On top of a servo motor sits a sealed connector box; you have its lower part. Zero is the foot's front edge, on the centre line.

Below: a flat housing top with a gasket, 52 mm square at most. M4 threads at 10 and 42 back, 13 mm either side. The motor's leads come up through an opening 17 wide, from 19 to 43 back, and an M4 earth screw at 12.5 back must be reached from inside.

Behind: a power socket with an M42 x 1.5 thread, 10 mm long, faces the rear. Its axis is 44.5 above the foot and its seat 96 back; an O-ring 42 x 1.5 lies in the socket's face.

Above: a gasketed lid on a plane that starts 5 mm up at the front and rises at 40° to 65.5 mm. Its two M4 screws are 43 apart, 38 mm up the slope.

IP65, coolant mist, 3,000 a year.

A room open to the top and a barrel open to the rear call for a die with one slide, so this is a pressure die casting in A380. Foot and thread are machined afterwards.

The floor is 4 mm thick. One window, 17 mm wide and from 7 to 45 mm back, passes the leads and also bares the earth screw. The foot's four screws stand inside the room, so they need no seals of their own.

The sloping joint opens the room to the front and top, and a driver reaches all five screws straight from above. A rib on each side wall, 4 mm proud, gives metal for the lid's threads, which are blind and 10.5 mm deep.

The barrel is 49.5 mm across at its root. With 0.6° of draft it still has 3.3 mm of wall outside the thread at its mouth, and a flat end wide enough for the O-ring. The thread is 12 mm long, 2 mm more than the socket's.

The model, in FreeCAD:

```python
"""Connector base."""

import math

import FreeCAD as App
import Part
from FreeCAD import Vector

LEAD_SLOT_W = 17
LEAD_SLOT_R = 5.5
BOX_W = 52
BOX_FRONT_H = 5
BOX_H = 65.5
BOX_L = 74
BOX_SLOPE = 40
BOX_DRAFT = 0.6
BOX_WALL = 4
BOX_ROOM_DRAFT = 1.5
ROOM = (20.5, 5, 47, 66)  # at the floor: half its width, its front, its step and its back
RIB = (4, 17)
RIB_Z = 32
THROAT_TOP = 58.5
BOX_WINDOW = (7, 45)  # in the floor, from the front
FOOT_SCREWS = (26, 32)  # across and along
BARREL_D = 49.5
BARREL_Y = 44.5
BARREL_END = 96
SOCKET_THREAD = 42  # M42 x 1.5
SOCKET_THREAD_L = 12
SOCKET_CORE = 40.4
LID_SCREWS = (43, 38)  # apart, and along the slope
SCREWS = {3: (5.5, 2.5, 0.5, 2.5, 3.4), 4: (7, 3, 0.7, 3.3, 4.5), 5: (8.5, 4, 0.8, 4.2, 5.5), 6: (10, 5, 1, 5, 6.6), 8: (13, 6, 1.25, 6.8, 9), 10: (16, 8, 1.5, 8.5, 11)}
LID_THREAD_L = 10.5
CAST_R = 0.8  # inside corners of the die castings
DRILL_POINT = 118


def tan(degrees):
    return math.tan(math.radians(degrees))


FOOT_HOLES = [(i * FOOT_SCREWS[0] / 2, BOX_W / 2 + j * FOOT_SCREWS[1] / 2) for j in (-1, 1) for i in (-1, 1)]  # x, and z from the box's front
LID_HOLES = [(i * LID_SCREWS[0] / 2, LID_SCREWS[1]) for i in (-1, 1)]
# y runs up the slope, z into the casting
SLOPE = App.Placement(Vector(0, BOX_FRONT_H, 0), App.Rotation(Vector(1, 0, 0), 90 - BOX_SLOPE))


def polygon(points):
    return Part.Face(Part.makePolygon(points + points[:1]))


def across(points):
    """A side profile, as (z, y), extruded across the whole width."""
    return polygon([Vector(-BOX_W, y, z) for z, y in points]).extrude(Vector(2 * BOX_W, 0, 0))


def rounded(points, radius):
    """A closed wire with its right-angled corners rounded."""
    corners = []
    for i, p in enumerate(points):
        before = (points[i - 1] - p).normalize()
        after = (points[(i + 1) % len(points)] - p).normalize()
        middle = p + (before + after) * (radius * (1 - math.sqrt(0.5)))
        corners.append((p + before * radius, middle, p + after * radius))
    edges = []
    for i, corner in enumerate(corners):
        edges.append(Part.Arc(*corner).toShape())
        edges.append(Part.LineSegment(corner[2], corners[(i + 1) % len(corners)][0]).toShape())
    return Part.Wire(edges)


def drill_depth(size, thread):
    """The tap drill's full diameter runs three pitches past the thread."""
    return thread + 3 * SCREWS[size][2]


def tapped_hole(size, thread):
    """A blind tapped hole, from z = 0 into +z."""
    core, depth = SCREWS[size][3] / 2, drill_depth(size, thread)
    half = [(0, 0), (size / 2, 0), (size / 2, thread), (core, thread), (core, depth), (0, depth + core / tan(DRILL_POINT / 2))]
    return polygon([Vector(r, 0, z) for r, z in half]).revolve(Vector(0, 0, 0), Vector(0, 0, 1), 360)


def base_outside():
    """The connector base as one solid: its foot lies on y = 0, its front on z = 0."""
    lean = BOX_L * tan(BOX_DRAFT)
    top = (BOX_H - BOX_FRONT_H) / tan(BOX_SLOPE)
    side = across([(0, 0), (BOX_W, 0), (BOX_W, BARREL_Y), (BOX_L, BARREL_Y + lean / 2), (BOX_L, BOX_H - 0.05), (top, BOX_H), (0, BOX_FRONT_H)])
    plan = [(-BOX_W / 2, 0), (BOX_W / 2, 0), (BOX_W / 2 - lean, BOX_L), (lean - BOX_W / 2, BOX_L)]
    box = side.common(polygon([Vector(x, -BOX_W, z) for x, z in plan]).extrude(Vector(0, 3 * BOX_W, 0)))

    length = BARREL_END - BOX_W + 1
    barrel = Part.makeCone(BARREL_D / 2, BARREL_D / 2 - length * tan(BOX_DRAFT), length, Vector(0, BARREL_Y, BOX_W - 1))
    # The slope cuts the barrel too
    slope_end = BOX_FRONT_H + BARREL_END * tan(BOX_SLOPE)
    barrel = barrel.cut(across([(0, BOX_FRONT_H), (BARREL_END, slope_end), (0, slope_end)]))
    return box.fuse(barrel).removeSplitter()


def base_room():
    """What the slide forms: a room open upward, with a rib each side for the lid's screws and a step under the barrel."""
    half, front, step, back = ROOM
    plans = []
    for y in (BOX_WALL, BOX_H + 5):
        grow = (y - BOX_WALL) * tan(BOX_ROOM_DRAFT)
        wall = half + grow
        rib = wall - RIB[0]
        rib_half = RIB[1] / 2 - grow
        right = [
            (wall, front - grow),
            (wall, RIB_Z - rib_half),
            (rib, RIB_Z - rib_half),
            (rib, RIB_Z + rib_half),
            (wall, RIB_Z + rib_half),
            (wall, back + grow),
        ]
        left = [(-x, z) for x, z in reversed(right)]
        plans.append(rounded([Vector(x, y, z) for x, z in right + left], 1.5))
    room = Part.makeLoft(plans, True, True)
    step_top = BARREL_Y + BOX_WALL
    room = room.cut(across([(step, 0), (BOX_L, 0), (BOX_L, step_top), (step + step_top * tan(BOX_ROOM_DRAFT), step_top)]))
    floor_edges = [e for e in room.Edges if abs(e.CenterOfMass.y - BOX_WALL) < 0.001]
    return room.makeFillet(CAST_R, floor_edges)


def barrel_core():
    """What the barrel's core forms; a flat on top leaves a rim for the lid."""
    start, mouth = ROOM[2] - 3, SOCKET_CORE / 2 - 0.5
    length = BARREL_END - start
    core = Part.makeCone(mouth - length * tan(BOX_ROOM_DRAFT), mouth, length, Vector(0, BARREL_Y, start))
    return core.cut(across([(start, THROAT_TOP - 1), (BOX_L + 3, THROAT_TOP), (BOX_L + 3, BOX_H + 5), (start, BOX_H + 5)]))


def foot_openings():
    x = LEAD_SLOT_W / 2
    front, back = BOX_WINDOW
    window = rounded([Vector(-x, 0, front), Vector(x, 0, front), Vector(x, 0, back), Vector(-x, 0, back)], LEAD_SLOT_R)
    openings = [Part.Face(window).extrude(Vector(0, BOX_WALL, 0))]
    for x, z in FOOT_HOLES:
        openings.append(Part.makeCylinder(SCREWS[4][4] / 2, BOX_WALL, Vector(x, 0, z), Vector(0, 1, 0)))
    return openings


base = base_outside()
base = base.cut(base_room())
base = base.cut(barrel_core())
# The socket's thread
for diameter, length in ((SOCKET_CORE, SOCKET_THREAD_L + 4), (SOCKET_THREAD, SOCKET_THREAD_L)):
    base = base.cut(Part.makeCylinder(diameter / 2, length, Vector(0, BARREL_Y, BARREL_END - length)))
# Window and screw holes in the floor
for opening in foot_openings():
    base = base.cut(opening)
hole = tapped_hole(4, LID_THREAD_L)
for x, y in LID_HOLES:
    base = base.cut(hole.translated(Vector(x, y, 0)).transformed(SLOPE.toMatrix()))

result = base.removeSplitter()
Part.show(result)
```
